- Links a robot's elbow to its wrist. Datum: elbow axis and middle plane.
- Elbow reducer: 284 mm body, flange seat 120 mm to one side, twenty M12 on a 305 mm circle.
- Elbow motor: seat 118 mm to the other side, 180 mm spigot, four M12 on a 215 mm circle.
- Wrist reducer: seat 700 mm ahead on an axis 55 mm below the elbow, 184 mm body, sixteen M10 on a 204 mm circle.
- Drive tubes up to 50 mm run along that axis, one inside another. An 80 × 13 mm bearing carries the outer one, its rear face 155 mm behind the elbow.
- Belt housing: 460 × 176 mm face, 175 mm behind the elbow.
- Hose bracket: four M8, 32 × 36 mm apart, on a pad 440 mm ahead of the elbow and 90 mm above it.
- Stops: a 50 mm pin on the lower link, 215 mm from the elbow, must meet 60 × 50 mm buffers just beyond −120° and 155°.
- Elbow moment 4.3 kN m steady, 12.3 peak; twist 2.5 kN m peak.
- 1,000 yearly.

Every kilogram here also loads the elbow and shoulder, so the forearm is A356 aluminium. It must enclose shafts and carry reducers at both ends, which makes it a closed tube; sand casting round one long core gives that in one piece.

The tube is about 420 mm tall at the elbow, where the moment is greatest. By 520 mm ahead it is 247 high and 238 wide, with 11 mm walls, and it ends in a 236 mm round seat for the wrist. A closed section also carries the twist.

Reducer and motor seats lie in line on opposite sides of the elbow, so the motor's shaft passes straight in. A 22 mm bridge across the tail holds the tube bearing. The core leaves 4 mm more metal on its rear face, which cast at its finished size would have nothing left to mill. Below the elbow a cast lug carries one buffer on each flank, and one pin so serves both ends of travel. Milling is limited to four sides; the top and the lug's two flanks are only drilled and tapped.

The model, in CadQuery:

```python
"""Forearm."""

import math
import cadquery as cq

FOREARM_DROP = 55
A3_RANGE = (-120, 155)
STOCK = 4  # machining stock on castings
DRAFT = 1.5
X, Y, Z = cq.Vector(1, 0, 0), cq.Vector(0, 1, 0), cq.Vector(0, 0, 1)
CENTRE = [(0, 0)]


def frame(origin, z, x):
    return cq.Location(cq.Plane(cq.Vector(origin), cq.Vector(x), cq.Vector(z)))


def pos(x, y, z=0):
    return cq.Location(cq.Vector(x, y, z))


def polar(radius, angle):
    return radius * math.cos(math.radians(angle)), radius * math.sin(math.radians(angle))


def ring(circle, count, start=0.5):
    """Points on a bolt circle; start is in steps."""
    return [polar(circle / 2, 360 * (k + start) / count) for k in range(count)]


def grid(xs, ys):
    return [(x, y) for x in xs for y in ys]


SIDE = frame((0, 0, 0), -Y, X)  # sketches in x and z; heights run along -y
PITCH = {3: 0.5, 4: 0.7, 5: 0.8, 6: 1, 8: 1.25, 10: 1.5, 12: 1.75, 16: 2, 20: 2.5, 24: 3}

BUFFER_LENGTH, BUFFER_STUD = 50, 10
STOP_MARGIN = 1.5

RV3_BODY, RV3_Z1, RV3_CASE_BOLTS = 284, 80, ring(305, 20)
RV4_BODY, RV4_CASE_BOLTS, RV4_DOWELS = 184, ring(204, 16), [(0, 102)]
GAUGE_DOWEL = (6, 10)  # clocks a gauge bracket to the casting, through a clearance hole in the reducer's flange: diameter, depth in the casting
MOTOR_SPIGOT, MOTOR_CIRCLE, MOTOR_BOLT = 180, 215, 12
RING_FIT = 0.02

A3_Y = -200  # output face of the third reducer
STOP_R, STOP_PIN_D, A3_LUG_Y = 215, 50, -182  # the elbow's stop pin, and the face of the forearm's lug
A3_ZERO_R = 190
A3_NOTCH_ANGLE = -70
SEAM_X, TAIL_X, MOTOR3_Y = 700, -175, 118
FOREARM = [(-166, -268, 160, -66, 66, 6, 0), (-110, -266, 170, -70, 70, 5, 0), (0, -246, 174, -88, 88, 3.6, 0), (150, -204, 140, -116, 116, 2.6, 0),
           (330, -181, 98, -122, 122, 2.1, 0), (520, -175, 72, -119, 119, 2, 0), (690, -172, 62, -117, 117, 2, 0)]
FOREARM_ROOM = [(-250, -238, 128, -52, 52, 5, 0), (-110, -238, 130, -52, 52, 5, 0), (0, -226, 150, -52, 52, 5, 0), (140, -186, 122, -53, 53, 4, 0),
                (230, -178, 102, -98, 98, 2.4, 0), (340, -169, 84, -110, 110, 2.1, 0), (520, -164, 61, -108, 108, 2, 0), (615, -160, 52, -105, 105, 2, 0),
                (672, -143, 33, -88, 88, 2, 0), (780, -143, 33, -88, 88, 2, 0)]
SEAM_D = 236
A3_LUG = (270 - A3_RANGE[0] - 360 + STOP_MARGIN, 270 - A3_RANGE[1] - STOP_MARGIN)  # where the stop pin stands at each end, below the x axis
A3_LUG_R, A3_FLANK, A3_STOP_Y = 256, STOP_PIN_D / 2 + BUFFER_LENGTH, -150
A3_BUFFERS = [SIDE * cq.Location(cq.Vector(0, 0, 0), Z, -angle) * frame((STOP_R, s * A3_FLANK, -A3_STOP_Y), (0, *polar(1, 90 + s * (90 - DRAFT))), X)
              for angle, s in zip(A3_LUG, (-1, 1))]
HOUSING_L, HOUSING_W, HOUSING_RIM = 460, 176, 74  # the belt housing behind the elbow; its screws stand on the rim
HOUSING_SCREWS, HOUSING_DOWELS = grid((-148, 0, 148), (-HOUSING_RIM, HOUSING_RIM)), [(60, HOUSING_RIM), (-60, -HOUSING_RIM)]
BRIDGE_X, BRIDGE_SCREWS = (-155, -133), ring(92, 2, 0.25)  # carries the outer drive tube's bearing
FOREARM_A3, MOTOR3 = frame((0, A3_Y + RV3_Z1, 0), -Y, X), frame((0, MOTOR3_Y, 0), Y, X)
FOREARM_FRONT, FOREARM_TAIL = frame((SEAM_X, 0, -FOREARM_DROP), X, Z), frame((TAIL_X, 0, -FOREARM_DROP), -X, Z)
ELBOW_CLAMP_X, FOREARM_PAD_Z = 440, 90
FOREARM_PAD_SCREWS, FOREARM_POSTS, A3_NOTCH = grid((ELBOW_CLAMP_X - 16, ELBOW_CLAMP_X + 16), (-18, 18)), [(200, 134)], polar(A3_ZERO_R, A3_NOTCH_ANGLE)
LUG_FACE = A3_Y + RV3_Z1 - A3_LUG_Y
TAIL_POST_AT, TAIL_POST_Z = (-126, -118), 60 - MOTOR3_Y  # on the motor's face


def section(x, y0, y1, z0, z1, power, mid, slope):
    """The outline across X at x: y0 to y1 wide at height mid, z0 to z1 high. power: 2 an ellipse, 3 full, 6 nearly square. Both halves lean in from mid by slope, the draft."""
    y, half, edges = (y0 + y1) / 2, (y1 - y0) / 2, []
    for high in (z1 - mid, z0 - mid):
        lean = min(slope * abs(high), 0.6 * half)
        turns = [k * math.pi / 400 for k in range(401)]
        rise = [abs(math.sin(t)) ** (2 / power) if 0 < k < 400 else 0 for k, t in enumerate(turns)]
        fine = [cq.Vector(x, y + (half - lean * r) * math.copysign(abs(math.cos(t)) ** (2 / power), math.cos(t)), mid + high * r) for t, r in zip(turns, rise)]
        run = [0]
        for a, b in zip(fine, fine[1:]):
            run.append(run[-1] + (b - a).Length)
        points, i = [fine[0]], 0
        for k in range(1, 12):
            s = run[-1] * k / 12
            while run[i + 1] <= s:
                i += 1
            points.append(fine[i] + (fine[i + 1] - fine[i]) * ((s - run[i]) / (run[i + 1] - run[i])))
        points.append(fine[-1])
        ways = [cq.Vector(0, -lean, way * high).normalized() * (run[-1] / 12) for way in (1, -1)]
        edges.append(cq.Edge.makeSpline(points, tangents=ways, parameters=list(range(13)), scale=False))
    return cq.Wire.assembleEdges(edges)


def even(rows):
    """Rows at even steps, on curves that pass through the given ones and never overshoot them: a loft through uneven sections bulges."""
    steps = [math.hypot(b[0] - a[0], max(abs(v - u) for u, v in zip(a[1:5], b[1:5]))) for a, b in zip(rows, rows[1:])]
    rates = [[(v - u) / h for u, v in zip(a, b)] for a, b, h in zip(rows, rows[1:], steps)]
    slopes = [rates[0], *([2 * p * q / (p + q) if p * q > 0 else 0 for p, q in zip(a, b)] for a, b in zip(rates, rates[1:])), rates[-1]]
    out, count = [], min(max(round(sum(steps) / 15), 20), 48)
    for i in range(count):
        s, k = i * sum(steps) / (count - 1), 0
        while k < len(steps) - 1 and s > steps[k]:
            s, k = s - steps[k], k + 1
        t, h = s / steps[k], steps[k]
        out.append([(1 + 2 * t) * (1 - t) ** 2 * a + t * (1 - t) ** 2 * h * p + t * t * (3 - 2 * t) * b + t * t * (t - 1) * h * q
                    for a, b, p, q in zip(rows[k], rows[k + 1], slopes[k], slopes[k + 1])])
    return out


def body(rows, draft=DRAFT):
    """A smooth solid along X through rows (x, y0, y1, z0, z1, n, mid), laid on its side."""
    rows = even(rows)
    near = [(rows[max(k - 1, 0)], rows[min(k + 1, len(rows) - 1)]) for k in range(len(rows))]
    steep = [min(math.hypot(1, max(abs(b[1] - a[1]), abs(b[2] - a[2])) / (b[0] - a[0])), 4) for a, b in near]
    return cq.Solid.makeLoft([section(*r, math.tan(math.radians(draft)) * s).moved(SIDE) for r, s in zip(rows, steep)])


def rod(d, z0, z1, at=(0, 0)):
    return cq.Solid.makeCylinder(d / 2, z1 - z0, cq.Vector(*at, z0))


def outline(points, radius=0):
    """A polygon in x and y, with rounded corners."""
    wire = cq.Wire.makePolygon([cq.Vector(x, y, 0) for x, y in points], close=True)
    if radius:
        face = cq.Face.makeFromWires(wire)
        wire = face.fillet2D(radius, face.Vertices()).outerWire()
    return wire


def revolved(profile):
    """A solid about z from (r, z) points."""
    return cq.Workplane("XZ").polyline(profile).close().revolve(360, (0, 0, 0), (0, 1, 0)).val()


def slab(wire, z0, z1):
    return cq.Solid.extrudeLinear(wire.moved(pos(0, 0, z0)), [], cq.Vector(0, 0, z1 - z0))


def oblong(w, h, radius=0, at=(0, 0)):
    return outline([(-w / 2, -h / 2), (w / 2, -h / 2), (w / 2, h / 2), (-w / 2, h / 2)], radius).moved(pos(*at))


def stack(levels):
    """A ruled loft through (z, wire) levels."""
    return cq.Solid.makeLoft([wire.moved(pos(0, 0, z)) for z, wire in levels], True)


def drafted(w, h, radius, at, z0, z1, angle=DRAFT):
    """A rounded block that narrows both ways from z = 0."""
    lean = 2 * math.tan(math.radians(angle))
    return stack([(z, oblong(w - lean * abs(z), h - lean * abs(z), radius, at)) for z in (z0, 0, z1)])


def holes(kind, d, z, depth, at=CENTRE):
    """Threads stand at their major diameter; the tap drill goes three pitches on, the drill before a reamer 2 mm."""
    r, end = d / 2, z - depth
    if kind == "flat":
        profile = [(0, z), (r, z), (r, end), (0, end)]
    else:
        pitch = PITCH.get(d, 0)
        core, past = {"drill": (r, 0), "tap": (r - pitch / 2, 3 * pitch), "ream": (r - 0.125, 2)}[kind]
        profile = [(0, z), (r, z), (r, end), *([(core, end), (core, end - past)] if past else []), (0, end - past - core * math.tan(math.radians(20)))]
    tool = revolved(profile)
    return [tool.moved(pos(*p)) for p in at]


def seat(d, z, top, lead=0, at=(0, 0)):
    """A faced round or a bore with its floor at z."""
    if lead:
        tool = revolved([(0, z), (d / 2, z), (d / 2, top - lead), (d / 2 + lead, top), (0, top)])
    else:
        tool = rod(d, z, top + 0.5)
    return [tool.moved(pos(*at))]


def pad(w, h, z, top):
    """A faced rectangle."""
    return [slab(oblong(w, h), z, top)]


def stop_lug(inset):
    """The lug under the elbow; the stop pin meets the buffer on one of its flanks at each end of the range."""
    def corner(angle, r, side):
        (c, s), y = polar(1, -angle), side * (A3_FLANK + inset)
        return r * c - y * s, r * s + y * c

    front, rear = A3_LUG
    return outline([corner(front, 140, -1), corner(front, A3_LUG_R - 2.2 * inset, -1), corner(rear, A3_LUG_R - 2.2 * inset, 1), corner(rear, 140, 1)], 8)


def forearm_skin():
    lug = stack([(-50, stop_lug(20)), *[(y, stop_lug((y + A3_STOP_Y) * math.tan(math.radians(DRAFT)))) for y in (0, 3 - A3_LUG_Y)]])
    tail = (cq.Workplane(obj=drafted(50, HOUSING_L + 4, 5, (TAIL_X + 4, -FOREARM_DROP), -HOUSING_W / 2, HOUSING_W / 2).moved(SIDE))
            .cut(cq.Workplane(obj=rod(600, 5.9, 40).moved(FOREARM_TAIL))))
    seam = (cq.Workplane(obj=revolved([(0, -50), (112, -50), (SEAM_D / 2, -24), (SEAM_D / 2, 12), (0, 12)]).moved(FOREARM_FRONT))
            .intersect(cq.Workplane(obj=drafted(400, 500, 5, (SEAM_X + 5.5 - 200, 0), -130, 130).moved(SIDE))))
    skin = (
        cq.Workplane(obj=body(FOREARM))
        .union(cq.Workplane(obj=lug.moved(SIDE)))
        .union(cq.Workplane(obj=revolved([(0, -119), (170, -119), (166, STOCK), (0, STOCK)]).moved(FOREARM_A3)))
        .union(cq.Workplane(obj=drafted(44, 30, 6, (330, -176), -22, 22).moved(SIDE)))  # spare boss under the tube
        .union(cq.Workplane(obj=revolved([(0, -110), (150, -110), (126, -20), (124, STOCK), (0, STOCK)]).moved(MOTOR3)))
        .union(tail)
        .union(seam)
        .union(cq.Workplane(obj=slab(oblong(72, 72, 8, (ELBOW_CLAMP_X, 0)), 40, FOREARM_PAD_Z)))
    )
    for x, z in FOREARM_POSTS:
        skin = skin.union(cq.Workplane(obj=rod(30, 100, z, (x, 0))))
    return skin


def forearm_rooms():
    rear, front = BRIDGE_X[0] - STOCK, BRIDGE_X[1]  # the bridge's rear face is milled
    bridge = cq.Workplane(cq.Plane(cq.Vector(rear, 0, -FOREARM_DROP), Z, X)).rect(104, 200).circle(31).extrude(front - rear)
    seal_boss = cq.Workplane(obj=revolved([(0, -82), (44, -82), (56, -60), (0, -60)]).moved(FOREARM_A3))
    lug = slab(stop_lug(22), 20, -A3_LUG_Y - 16).cut(rod(364, 0, 200)).moved(SIDE)
    return [
        cq.Workplane(obj=body(FOREARM_ROOM, draft=0)).union(cq.Workplane(obj=lug)).cut(bridge).cut(seal_boss),
        cq.Workplane(obj=revolved([(0, -58), (RV3_BODY / 2 - 6, -58), (RV3_BODY / 2 - STOCK, STOCK - 1), (169, STOCK - 1), (171, 90), (0, 90)]).moved(FOREARM_A3)),
        cq.Workplane(obj=revolved([(0, -80), (118, -80), (110, -36), (0, -30)]).moved(MOTOR3))
        .cut(bridge)
        .union(cq.Workplane(obj=revolved([(0, -40), (80, -40), (78, 50), (0, 50)]).moved(MOTOR3))),
    ]


FOREARM_CUTS = [
    # elbow
    (FOREARM_A3, [
        seat(240, LUG_FACE, LUG_FACE + STOCK, at=polar(STOP_R, A3_NOTCH_ANGLE)),  # lug face
        seat(334, 0, STOCK),  # reducer face
        seat(RV3_BODY, -58, 0, lead=1),  # reducer bore
        seat(72, -72, -58, lead=0.8),  # shaft seal
        seat(54, -84, -72),  # input way
        holes("tap", 12, 0, 24, RV3_CASE_BOLTS),  # reducer screws
        holes("drill", 8, LUG_FACE, 0.2, [A3_NOTCH])]),  # zero notch
    # motor seat
    (MOTOR3, [
        seat(256, 0, 12),  # motor face
        seat(MOTOR_SPIGOT, -5, 0, lead=0.8),  # motor spigot
        holes("tap", MOTOR_BOLT, 0, 20, ring(MOTOR_CIRCLE, 4)),  # motor screws
        holes("flat", 26, TAIL_POST_Z + 10, 10, [TAIL_POST_AT]),  # post seat
        holes("tap", 8, TAIL_POST_Z, 12, [TAIL_POST_AT])]),  # cable post
    # front
    (FOREARM_FRONT, [seat(260, 0, 6)]),  # wrist face
    # tail
    (FOREARM_TAIL, [
        pad(HOUSING_L + 30, HOUSING_W + 20, 0, 6),  # belt housing face
        holes("tap", 8, 0, 18, HOUSING_SCREWS),  # belt housing screws
        holes("ream", 8, 0, 12, HOUSING_DOWELS),  # dowels
        seat(116, TAIL_X - BRIDGE_X[0], 0),  # bridge face
        seat(70, TAIL_X - BRIDGE_X[1] - 1, TAIL_X - BRIDGE_X[0]),  # tube way
        seat(80 - RING_FIT, TAIL_X - BRIDGE_X[0] - 13, TAIL_X - BRIDGE_X[0], lead=0.6),  # tube bearing
        holes("tap", 6, TAIL_X - BRIDGE_X[0], 13, BRIDGE_SCREWS)]),  # bearing screws
    # front, standing on the faced tail
    (FOREARM_FRONT, [
        seat(RV4_BODY, -56, 0, lead=0.8),  # reducer bore
        holes("ream", GAUGE_DOWEL[0], 0, GAUGE_DOWEL[1] + 1, [(x, -y) for x, y in RV4_DOWELS]),  # gauge dowel
        holes("tap", 10, 0, 26, RV4_CASE_BOLTS)]),  # wrist screws
    # top
    (pos(0, 0), [
        holes("tap", 8, FOREARM_PAD_Z, 26, FOREARM_PAD_SCREWS),  # bracket screws
        *[holes("tap", 8, z, 12, [(x, 0)]) for x, z in FOREARM_POSTS]]),  # cable post
    # buffer seats
    *[(buffer, [holes("tap", BUFFER_STUD, 0, BUFFER_STUD + 3)]) for buffer in A3_BUFFERS]]

arm = forearm_skin()
for room in forearm_rooms():
    arm = arm.cut(room)

machined = arm.val()
for side, features in FOREARM_CUTS:
    machined = machined.cut(*[tool.moved(side) for tools in features for tool in tools])

result = cq.Workplane(obj=machined)
```
